- Keeps a drone's tilting camera in its bay and limits its tilt to 60° down.
- Datum: craft's middle plane, y to the tail, z from the ground.
- Camera: barrel of 8.3 radius on 5 mm trunnions, axis at y -54.3, z 14.3, ends at x ±16.6. The trunnions lie in cheek slots 5.2 wide, open at the top, outward from x ±14.65.
- Camera's stop lug: at x 5.5, 4 wide, 2 thick, reaching 10.6 from the axis. It points to the tail when the camera is level and rises as it tilts down.
- The lower shell's bay is 29.3 wide, from y -63.2 to -45.2. Its top, z 27, has bosses for 1.7 mm tapping screws at (±17.4, -47.5).
- The upper shell closes at z 28.3. Forward of y -57 its nose light reaches down to that height; behind, it is hollow up to z 31.
- A hand under the lens lifts the trunnions with 33 N in total.
- 50,000 a year.

One piece can do three jobs here: roof the bay, hold the trunnions down and stop the tilt. It is moulded in ABS, all drawn from one side under a cavity with a single step.

Under the nose light only 1.3 mm is free above the bay, so the plate is 1.2 mm thick there. From each side a finger, 1.35 mm thick, reaches down the cheek's slot and ends in a hollow that fits over the trunnion. The trunnion turns under it without being clamped.

The screws lie 6.8 mm behind the trunnions, so a 33 N lift bends the plate by 220 N mm. Fingers and screws both stand at its sides, so the middle carries little: about 10 mm of net width a side takes 110 N mm. At 1.2 mm thick that would make 110 / (10 × 1.2² / 6) = 46 MPa, and ABS yields at about 40 MPa. So from y -56.9 back to its rear edge the plate is 2 mm thick, with the added 0.8 mm on top. That brings the stress down to 110 / (10 × 2² / 6), about 17 MPa, and this is still the line to test. The screws are 6 mm long, to bite 4 mm into the bosses, and their 1.4 mm heads end at z 30.4, inside the hollow. The plate is 40 mm wide there, to cover both bosses.

The tilt stop is a short rib under the plate at x 5.5. Its face is cut at 60°, so the lug meets it flat.

The model, in build123d:

```python
"""Camera saddle."""

import functools
from math import radians, tan
from build123d import *

DRAFT = 0.75
CLEAR_D = 1.9
WALL = 1.2
PLATE_T = 2  # behind the nose light, where a lift on the camera bends the plate
CHIN = 27
CAMERA_Y = -54.3
CAMERA_Z = 14.3
BARREL_R = 8.3
BARREL_HALF = 13.8
TILT, TRUNNION_D, TRUNNION_END, RING_GAP = 60, 5, 16.6, 0.85
LUG_X = 5.5
LUG_T = 2
BAY_HALF, BAY_FRONT, BAY_REAR = BARREL_HALF + RING_GAP, -63.2, -45.2
SADDLE_SCREWS = [(17.4, -47.5), (-17.4, -47.5)]


def grown(points, by):
    """A polygon's corners, with every side moved outward."""
    turn = 1 if sum(a[0] * b[1] - a[1] * b[0] for a, b in zip(points, points[1:] + points[:1])) > 0 else -1
    out = []
    for a, b, c in zip(points[-1:] + points[:-1], points, points[1:] + points[:1]):
        m, n = Vector(b[1] - a[1], a[0] - b[0]).normalized() * turn, Vector(c[1] - b[1], b[0] - c[0]).normalized() * turn
        p = Vector(b) + (m + n) * (by / (1 + m.dot(n)))
        out.append((p.X, p.Y))
    return out


def rib(points, tip, root, draft=DRAFT):
    """A rib or pocket with this outline at its tip, that grows toward its root."""
    wide = grown(points, abs(root - tip) * tan(radians(draft)))
    return Solid.make_loft([Wire.make_polygon([(x, y, z) for x, y in p]) for p, z in ((points, tip), (wide, root))], ruled=True)


def rect(x0, x1, y0, y1):
    return [(x0, y0), (x1, y0), (x1, y1), (x0, y1)]


def across(profile, x0, x1):
    """A (y, z) outline drawn out along x."""
    return Solid.extrude(Face(Wire.make_polygon([(x0, y, z) for y, z in profile])), (x1 - x0, 0, 0))


def both(*shapes):
    """The shapes and their mirror images on the other side of the craft."""
    return [*shapes, *(s.mirror(Plane.YZ) for s in shapes)]


def trunnion_seat(x0, x1):
    return Solid.make_cylinder(TRUNNION_D / 2 + 0.08, x1 - x0, Plane((x0, CAMERA_Y, CAMERA_Z), x_dir=(0, 0, 1), z_dir=(1, 0, 0)))


@functools.cache
def make_camera_saddle():
    """Roofs the bay, keeps the trunnions in their slots and stops the tilt."""
    near, far = (Vector(0, r, LUG_T / 2).rotate(Axis.X, TILT) + (0, CAMERA_Y, CAMERA_Z) for r in (BARREL_R + 0.4, 14.5))  # along the tilted lug's face
    half = BAY_HALF - 0.4
    with BuildPart() as saddle:
        with BuildSketch(Plane.XY.offset(CHIN)):
            Polygon((-half, BAY_FRONT + 0.3), (half, BAY_FRONT + 0.3), (half, -56.9), (TRUNNION_END, -56.9), (TRUNNION_END, -52), (20, -50.5), (20, -44), (-20, -44),
                    (-20, -50.5), (-TRUNNION_END, -52), (-TRUNNION_END, -56.9), (-half, -56.9), align=None)
            with Locations(*SADDLE_SCREWS):
                Circle(CLEAR_D / 2, mode=Mode.SUBTRACT)
        extrude(amount=PLATE_T)
        add(across([(BAY_FRONT, CHIN + WALL), (-56.9, CHIN + WALL), (-56.9, CHIN + PLATE_T + 1), (BAY_FRONT, CHIN + PLATE_T + 1)], -20, 20), mode=Mode.SUBTRACT)  # thinner under the nose light
        finger = rib(rect(BAY_HALF + 0.05, BAY_HALF + 1.4, CAMERA_Y - 2.4, CAMERA_Y + 2.4), CAMERA_Z + 1.4, CHIN + 0.5, 0.6)
        add(both(finger - trunnion_seat(BAY_HALF - 1, TRUNNION_END + 1)))
        stop = across([(near.Y, near.Z), (far.Y, far.Z), (CAMERA_Y - 2.5, far.Z), (CAMERA_Y - 1.9, near.Z + 1.3)], 0, 2 * LUG_X)
        add(stop & rib(rect(LUG_X - 0.9, LUG_X + 0.9, BAY_FRONT, BAY_REAR), near.Z, CHIN + 0.5))
    return saddle.part


result = make_camera_saddle()
```
